- Brings a transformer's neutral current out of the oil to an M20 terminal in the open air.
- All heights are from the cover's top face.
- Insulators with bores of 21 and 22 mm surround it from −34 to 74. A rubber seal with a 20 mm bore grips it between 52 and 56.
- Above 74 come a 3 mm washer and a 10 mm nut, which clamp the insulators, then the network's lugs and a second 10 mm nut.
- A collar with a 20.1 mm bore sits on it from −52 to −36 and takes the clamping pull, at most about 8 kN (estimate, to be tested).
- Under the collar an 8 mm thick connector is held by a 3 mm washer, a spring washer 2.25 mm thick when flat (8 kN) and a 10 mm nut.
- Current: 722 A if only one phase is loaded; 18 kA for 2 s in a short circuit.
- Rain above, oil up to 100 °C below.
- Quantity: 500 a year.

A short circuit decides the material. The thread's core is about 225 mm², so 18,000 / 225 = 80 A/mm². In copper that gives 80² × 0.0225 × 2 / 3.45 = 83 K in 2 s. Free-cutting brass conducts about a quarter as well and would warm by some 300 K, next to a rubber seal. At 722 A the core carries 3.2 A/mm², and 8 kN stresses it to 36 MPa.

The stem is drawn 20 mm rod, 208 long, threaded M20 at both ends. The shank keeps the rod's own diameter and surface, so the seal grips smooth metal. It is tinned once the collar is brazed on.

The upper thread runs from 128 down to 68. That is 6 mm below the insulators' top, so the nut still draws up if they come out short. Between the two nuts 28 mm remain for lugs.

The lower thread starts within the connector's thickness, at −56, and ends at −80, almost 5 mm past its nut.

CAD program (CadQuery, mm):

```python
"""Neutral stem."""

import cadquery as cq

NEUTRAL = dict(stem=20, pitch=2.5, top=128, foot=-80)  # bushing 1/630


def stem(d, pitch, top, foot):
    """Drawn rod, threaded at both ends."""
    neck = round(d - 1.5 * pitch, 1)
    return (
        cq.Workplane("XY", origin=(0, 0, foot))
        .circle(d / 2)
        .extrude(top - foot)
        .faces("|Z")
        .edges()
        .chamfer((d - neck) / 2)
    )


result = stem(NEUTRAL["stem"], NEUTRAL["pitch"], NEUTRAL["top"], NEUTRAL["foot"])
```
